- Raises a drone's satellite antenna, with its built-in compass, above the supply leads of the two front arms. These run 32 mm below the deck's top, 30 degrees either side of the centreline; the higher the compass, the better.
- Datum: the drone's centre, on the deck's top face; distances forward along the centreline.
- Deck: 2 mm sheet that ends at 88 mm, with two 3.4 mm holes at 66 and 80 mm. Tapping screws, 2.9 x 9.5 mm, come up through them.
- Antenna: 44 mm across, 13 mm high, 40 g, with a flat base that is bonded on; centred at 88 mm.
- The canopy's underside is about 35 mm above the deck at 110 mm forward.
- Warm and dry under the canopy; flight vibration.
- 400 a year.

The antenna is centred over the deck's edge, so the stand has to reach forward from its screws. The canopy leaves about 22 mm under a 13 mm antenna, and the stand uses 20 mm of it to lift the compass.

A solid post, 9 mm wide and 23 mm long, stands over both screw holes. On top is a disc, 36 mm across and 2 mm thick, centred under the antenna for the bond. It overhangs the post's front end by about 21 mm, which is little for 40 g.

At 400 a year, with almost no load, it is printed, in ASA because that stands the heat under a sunlit canopy. Printed upside down, with the disc on the bed, it needs no support, and the bonding face comes out flat. Two 2.4 mm holes, 10 mm deep, let the screws cut their own thread over 7.5 mm.

CAD program (FreeCAD, mm):

```python
"""Antenna stand. z = 0 is the deck's top."""

import FreeCAD as App
import Part
from FreeCAD import Vector

ANTENNA_AT = (0, -88)
ANTENNA_D = 44
STAND_H = 20
STAND_SCREWS = [(0, -66), (0, -80)]


def slot(start, end, width, height):
    """An upright slot along y, from the arc centre start down to end."""
    r = width / 2
    (x, y0), (_, y1) = start, end
    a, b = Vector(x + r, y0, 0), Vector(x - r, y0, 0)
    c, d = Vector(x - r, y1, 0), Vector(x + r, y1, 0)
    outline = Part.Wire([
        Part.Arc(a, Vector(x, y0 + r, 0), b).toShape(),
        Part.LineSegment(b, c).toShape(),
        Part.Arc(c, Vector(x, y1 - r, 0), d).toShape(),
        Part.LineSegment(d, a).toShape(),
    ])
    return Part.Face(outline).extrude(Vector(0, 0, height))


part = Part.makeCylinder(ANTENNA_D / 2 - 4, 2, Vector(*ANTENNA_AT, STAND_H - 2))
part = part.fuse(slot(STAND_SCREWS[0], STAND_SCREWS[1], 9, STAND_H)).removeSplitter()
for at in STAND_SCREWS:
    part = part.cut(Part.makeCylinder(2.4 / 2, 10, Vector(*at, 0)))

result = part
Part.show(result)
```
